A robot's load deck stands on a pedestal and is levelled by up to 15 mm either way; it may also sit 4.5 mm aside. A fixed lower sleeve, 516 mm wide and 654 mm long outside with 26 mm corners, ends 490 mm above the floor. We need the rear part of the cover that hangs from the deck and hides the gap. The deck's underside is a shallow V, 594 mm up at the middle and rising by 5.7° to each side. A front part with its outer faces at ±265 mm ends 303.75 mm behind the pedestal's centre, and a scanner stands from 342 mm on. The scanner's bracket, 3 mm thick, lies on the lower sleeve's rear face and reaches 449 mm above the floor; a drain valve's handle beside it stands from 336 mm on and reaches 446 mm above the floor when open. The piece must come off rearward. It is wiped daily, and 150 are made a year.

The cover has to slide over the lower sleeve without touching it at any setting. I use brushed 304, 1.5 mm thick, laser-cut and rolled at two corners.

The outer faces lie at ±265 mm and 334 mm behind the centre. That leaves 5.5 mm to the lower sleeve, more than the 4.5 mm by which the deck may sit aside, and 8 mm to the scanner.

The lower edge is 468 mm up, an overlap of 22 mm. With the deck raised by 15 mm, 7 mm remain, so no gap opens. Lowered by 15 mm, the edge comes down to 453 mm, 4 mm above the top of the scanner's bracket and 7 mm above that of the open valve handle. It has to stay above both: the bracket leaves only 2.5 mm inside the cover and the handle 2 mm outside it, so on a deck that sits 4.5 mm aside a deeper cover would touch them. An edge at 459 mm would overlap by 31 mm, but come down to 444 mm, 5 mm below the top of the bracket and 2 mm below that of the handle. I ask the front part's designer to raise its lower edge by 9 mm, from 459 to 468 mm, so that both edges meet in one line. The top edge is cut to the V of the deck's underside, where it is welded to the panel it comes off with.

The sides run forward only 30 mm, just past the 26 mm corners, and leave a 0.5 mm joint to the front part. So the shallow piece pulls straight out to the rear once the scanner is off.

The model, in CadQuery:

```python
"""Rear sleeve."""

import math
import cadquery as cq

SKIN = 1.5
BASE_TOP = 383
SLEEVE_X, SLEEVE_Y, SLEEVE_R, SLEEVE_STEP = 258, 327, 26, 7
SLEEVE_SEAM = 468  # the lower edge; 15 lower, it still clears the scanner's bracket and the valve's handle
SLEEVE_SPLIT = SLEEVE_Y + SLEEVE_STEP - SLEEVE_R - 4  # joint of the upper sleeve and of the belly
DECK_HALF = 438
DECK_REAR = 522
KEEL, KEEL_R, BELLY_ANGLE = 594, 100, 5.7  # the underside is a shallow V
TRAY_Z = 697


def sin(degrees):
    return math.sin(math.radians(degrees))


def cos(degrees):
    return math.cos(math.radians(degrees))


def tan(degrees):
    return math.tan(math.radians(degrees))


def belly_z(x, above=0):
    """The height of the deck's underside, or of a plane that lies above it."""
    return KEEL + abs(x) * tan(BELLY_ANGLE) + above / cos(BELLY_ANGLE)


def under_belly(low):
    """All that lies below the deck's underside, down to low."""
    r = KEEL_R + SKIN
    u = r * sin(BELLY_ANGLE)  # where the keel's rounding ends
    return (
        cq.Workplane("XZ")
        .moveTo(-u, belly_z(u))
        .threePointArc((0, belly_z(0, r) - r), (u, belly_z(u)))
        .lineTo(DECK_HALF, belly_z(DECK_HALF))
        .lineTo(DECK_HALF, low)
        .lineTo(-DECK_HALF, low)
        .lineTo(-DECK_HALF, belly_z(DECK_HALF))
        .close()
        .extrude(DECK_REAR + 10, both=True)
    )


def block(inset):
    """The sleeve's rounded outline as a solid, inset at the sides and the rear."""
    x, y = SLEEVE_X + SLEEVE_STEP - inset, SLEEVE_Y + SLEEVE_STEP - inset
    front = SLEEVE_SPLIT + 0.25
    return (
        cq.Workplane("XY", origin=(0, front, SLEEVE_SEAM))
        .box(2 * x, y - front, TRAY_Z - SLEEVE_SEAM, centered=(True, False, False))
        .edges("|Z and >Y")
        .fillet(SLEEVE_R - inset)
    )


sleeve = block(0).cut(block(SKIN)).intersect(under_belly(BASE_TOP))

result = sleeve
```
